- Floor of a wheeled drawer cabinet. It passes the load of four corner uprights to two channels that carry the casters.
- Datum: middle of its upper face; x to the sides, y to front and rear.
- Uprights: 2 mm steel angles standing on the face. Webs are centred at x ±295.1, from y ±170 to ±240; flanges run outward along y ±240 to x ±385.6, across the channels. Each has a tenon 20 x 2 mm, 1.75 mm long, at y ±190, to be located within 0.25 mm.
- Channels: 44 mm wide, 29 mm high, centred at x ±350, running front to rear. Their legs bear on the underside.
- Side panels: inner faces at x ±385.7. The back panel stands on the rear edge, y 240 to 243.
- A drawer runs 3 mm above the face.
- Load: up to 730 N down from each front upright.
- Wiped with disinfectant; 2,000 a year.

The uprights' webs stand 33 mm inboard of the channels, so floor and uprights must carry that offset together. I use 2 mm S235 sheet, laser cut, with front and rear lips bent down, welded into the frame and powder coated with it.

If the web brings down all 730 N, the moment at the channel is 730 x 33 = 24 Nm. A 28 mm lip with 70 mm of sheet has about 450 mm³, which gives 54 MPa. The lips are 10 mm deep in the middle and deepen to 28 mm between x 262 and 307, where this load crosses to the channels.

The floor can't do this alone. The 24 Nm would run on between the uprights, where a 10 mm lip with 70 mm of sheet has only about 58 mm³: some 415 MPa, against a yield of 235. So the uprights' flanges must be welded down over the channels, x 328 to 372, and bring the load down there. A flange 91 mm wide has 2 x 91² / 6 = 2,760 mm³; even with the lever to the channel's middle, 730 x 55 = 40 Nm, it sees 15 MPa.

The lips end at the channels' inner faces, x 328. Beyond that the sheet runs on flat over the channels to x 385, with a 2 mm relief slot beside each bend. Four slots of 20.25 x 2.25 mm locate the uprights.

CAD program (CadQuery, mm):

```python
"""Bottom pan. Bottom pan; the origin is the middle of its top face."""

from math import sqrt
import cadquery as cq

WALL = 3
TUB_W = 546
PAD_X = TUB_W / 2 + 8
SLIDE_SPACE = 13.1
STEEL = 2
FRAME_X = PAD_X + SLIDE_SPACE
PAN_Z, PAN_Y, PAN_LIP, GUSSET_X, GUSSET_H = 192, 243, 10, 262, 28
TENON_Y, TENON_W, SLOT_PLAY = 190, 20, 0.25  # the uprights' tenons stand in slots
SILL_W = 44
SILL_H = 29
SILL_Z = PAN_Z - STEEL - SILL_H
SIDE_X, FOOT_W, FLARE_R = 307, 86, 11700
FOOT_Z = SILL_Z - WALL
JOINT = 0.5
PANEL_PLAY = 1.2
CASTER_X = 350


def side_width(z):
    """How far the cladding stands outside SIDE_X at height z."""
    return FOOT_W - FLARE_R + sqrt(FLARE_R**2 - (z - FOOT_Z) ** 2)


def panel_seat(z):
    """The x of a side panel's inner face at height z."""
    return SIDE_X + side_width(z) - 2 * WALL - PANEL_PLAY


def tenon_slots():
    """Slots that set the four uprights, and with them the slides, at their distance"""
    return (
        cq.Workplane("XY")
        .rarray(2 * FRAME_X + STEEL, 2 * TENON_Y, 2, 2)
        .rect(STEEL + SLOT_PLAY, TENON_W + SLOT_PLAY)
        .extrude(-STEEL)
    )


def rounded_block(y, top, radius):
    """A block as long as the lips, from their lower edge to top, with rounded upper edges."""
    return (
        cq.Workplane("XY", origin=(0, 0, -GUSSET_H))
        .box(2 * lip_x, 2 * y, GUSSET_H + top, centered=(True, True, False))
        .edges("|X and >Z")
        .fillet(radius)
    )


lip_x, wing_x = CASTER_X - SILL_W / 2, panel_seat(PAN_Z) - JOINT
pan = rounded_block(PAN_Y, 0, 2 * STEEL).cut(rounded_block(PAN_Y - STEEL, -STEEL, STEEL))

# the lips deepen into gussets at the sills
pan = pan.cut(
    cq.Workplane("XZ")
    .polyline([(-SIDE_X, -GUSSET_H), (SIDE_X, -GUSSET_H), (GUSSET_X, -PAN_LIP), (-GUSSET_X, -PAN_LIP)])
    .close()
    .extrude(PAN_Y, both=True)
)

# wings: they lie between sills and uprights, clear of the bends by a relief
reliefs = (
    cq.Workplane("XY")
    .pushPoints([(lip_x + STEEL / 2, -PAN_Y), (lip_x + STEEL / 2, PAN_Y)])
    .slot2D(5 * STEEL, STEEL, 90)
    .extrude(-STEEL)
)
wing = (
    cq.Workplane("XY", origin=(lip_x, 0, -STEEL))
    .box(wing_x - lip_x, 2 * PAN_Y, STEEL, centered=(False, True, False))
    .edges("|Z and >X")
    .fillet(STEEL)
    .cut(reliefs)
)
pan = pan.union(wing).union(wing.mirror("YZ"))

result = pan.cut(tenon_slots())
```
